Design the bend that joins a robot's elbow joint to its forearm, whose axes cross at 90°; measure from the crossing. The joint's 99.99 mm spigot ends 63 mm out on its axis and has twelve radial M4 threads 5.8 mm from that end. Its fixed housing begins 15 mm beyond the spigot's end, and a dust ring seated on 112 mm closes the gap. The forearm's 79.99 mm spigot ends 65 mm out on the other axis, with sixteen radial M3 threads 4.3 mm from its end and a shoulder at 10 mm. Each spigot carries a 3 mm dowel, 3 mm proud, at 46.5 and 36.8 mm radius: the joint's on the side away from the forearm, the forearm's on the side toward the joint. The threads are evenly spaced, the first half a step from the dowel. Cover bands of 116 and 91 mm bore hide the screws. Two leads, 4 and 3 mm thick, pass through. The joint's peak is 200 N m, and the forearm's root bends with 66 N m in motion. Yearly need: 300, used indoors near people.

Two spigots at right angles with leads between them call for a hollow bend. I sand-cast it in A356 over a core: the inside is wider than either opening, so only a core that breaks up can come out.

The outside blends through round sections from 118 mm at the joint to 93 mm at the forearm, with no edge for a hand to meet. The wall is about 4 mm. Even if the full 200 N m reached the bend's forearm end, where the plain wall is 93 mm outside and 85 inside, the bending stress would be 200,000 / 23,900 = 8 MPa.

Behind each socket the wall turns inward to a floor, 6 mm thick round an 86 mm throat and 5 mm round a 68 mm one. The spigots seat on these floors, and blind holes in them take the dowels. The lips are 13.5 and 9.5 mm long, which leaves 1.5 mm to the fixed housing and 0.5 mm to the forearm's shoulder.

CAD program (CadQuery, mm):

```python
"""Elbow."""

import math
import cadquery as cq

LINK_WALL = 4
FOREARM_ROOT_SCREWS = 16  # this ring carries the whole wrist at the forearm's length
ELBOW_SIDE, ELBOW_RISE, ELBOW_FULLNESS = 63, 65, 1.7  # its two faces from the corner; 2 would be an ellipse


class LARGE:
    port_d, band, dust, lip_d = 118, 11, 4, 116
    socket, throat, throat_t, radial, radials, pin_r = 100, 86, 6, (4, 16), 12, 46.5


class SMALL:
    port_d, band, dust, lip_d = 93, 8, 3, 91
    socket, throat, throat_t, radial, pin_r = 80, 68, 5, (3, 12), 36.8


SEAM_GAP = 0.5
HEAD_SUNK = 0.3
DUST_REBATE = 2
LEAD_IN = 0.5
PIN = 3
PIN_PROUD = 3
PIN_PLAY = 0.1  # put on a hole that slips over a dowel
SOCKET_PIN_DEPTH = PIN_PROUD + 0.5
METRIC = {3: (0.5, 3.4, 5.5, 2.5), 4: (0.7, 4.5, 7, 3)}
SUNK_HEAD = 2.24  # ISO 10642: the head's diameter over the thread's
for s in (LARGE, SMALL):  # sizes that follow from the others
    s.gap = s.band + s.dust - 1  # from a socket's floor to the shoulder of the link in it
    s.lip = s.gap - SEAM_GAP
    s.dust_seat = s.lip_d - 2 * DUST_REBATE
    s.radial_z = s.band / 2 + 0.3


class FOREARM_ROOT(SMALL):
    """The small socket between elbow and forearm."""
    radials = FOREARM_ROOT_SCREWS


def blind_hole(d, depth, x):
    """A drilled hole down from z = 0, with its point."""
    return (
        cq.Workplane("XZ", origin=(x, 0, 0))
        .polyline([(0, 0), (d / 2, 0), (d / 2, -depth), (0, -depth - d / 2 * math.tan(math.radians(20)))])
        .close()
        .revolve(360, (0, 0, 0), (0, 1, 0))
    )


def sunk_d(m):
    """A countersink that lets the head lie just under a round face."""
    return SUNK_HEAD * m + 2 * HEAD_SUNK


def socket_lip(s):
    """The band lies round it, and the dust ring in the rebate at its end."""
    band_seat = cq.Workplane("XY").circle(s.lip_d / 2).circle(s.socket / 2).extrude(s.band)
    dust_seat = cq.Workplane("XY").circle(s.dust_seat / 2).circle(s.socket / 2).extrude(s.lip)
    return band_seat.union(dust_seat).faces(">Z").edges().chamfer(LEAD_IN)


def socket_holes(s):
    """Countersunk radial holes of a socket whose floor is z = 0, and the blind hole that keeps its dowel in."""
    m, clear = s.radial[0], METRIC[s.radial[0]][1]
    outside, inside = s.lip_d / 2, s.socket / 2 - 0.5
    screw = (
        cq.Workplane("XZ", origin=(0, 0, s.radial_z))
        .polyline([
            (outside + 0.5, 0),
            (outside + 0.5, (sunk_d(m) + 1) / 2),
            (outside + (clear - sunk_d(m)) / 2, clear / 2),
            (inside, clear / 2),
            (inside, 0),
        ])
        .close()
        .revolve(360, (0, 0, 0), (1, 0, 0))
    )
    holes = blind_hole(PIN + PIN_PLAY, SOCKET_PIN_DEPTH, s.pin_r)
    for k in range(s.radials):
        holes = holes.union(screw.rotate((0, 0, 0), (0, 0, 1), (k + 0.5) * 360 / s.radials))
    return holes


ELBOW_SOCKETS = [
    (LARGE, cq.Location((ELBOW_SIDE, 0, 0), (0, 1, 0), 90)),
    (FOREARM_ROOT, cq.Location((0, 0, ELBOW_RISE))),
]


def elbow_body(inset=0):
    """A loft through circles that fan round the bend's inner corner."""
    big, little, sections = LARGE.port_d / 2 - inset, SMALL.port_d / 2 - inset, []
    for k in range(13):
        sin, cos = math.sin(math.radians(7.5 * k)), math.cos(math.radians(7.5 * k))
        full = (sin ** ELBOW_FULLNESS + abs(cos) ** ELBOW_FULLNESS) ** (-1 / ELBOW_FULLNESS) if k in range(1, 12) else 1
        inner = cq.Vector(ELBOW_SIDE - (ELBOW_SIDE - little) * sin, 0, ELBOW_RISE - (ELBOW_RISE - big) * cos)
        outer = cq.Vector(ELBOW_SIDE - (ELBOW_SIDE + little) * sin * full, 0, ELBOW_RISE - (ELBOW_RISE + big) * cos * full)
        across = (inner - outer).normalized()
        plane = cq.Plane(origin=(inner + outer) * 0.5, xDir=across, normal=across.cross(cq.Vector(0, 1, 0)))
        sections.append(cq.Workplane(plane).circle((inner - outer).Length / 2).val())
    return cq.Workplane(obj=cq.Solid.makeLoft(sections))


def elbow_room():
    """The hollow, closed off behind the socket floors but for their throats."""
    size = 400
    behind_floors = cq.Workplane(
        origin=(ELBOW_SIDE - LARGE.throat_t - size / 2, 0, ELBOW_RISE - SMALL.throat_t - size / 2)
    ).box(size, size, size)
    room = elbow_body(LINK_WALL).intersect(behind_floors)
    for s, place in ELBOW_SOCKETS:
        throat = cq.Workplane("XY", origin=(0, 0, -s.throat_t)).circle(s.throat / 2).extrude(s.throat_t + s.gap)
        room = room.union(cq.Workplane(obj=throat.val().moved(place)))
    return room


def make_elbow():
    part = elbow_body().cut(elbow_room())
    for s, place in ELBOW_SOCKETS:
        part = part.union(cq.Workplane(obj=socket_lip(s).val().moved(place)))
        part = part.cut(cq.Workplane(obj=socket_holes(s).val().moved(place)))
    return part


result = make_elbow()
```
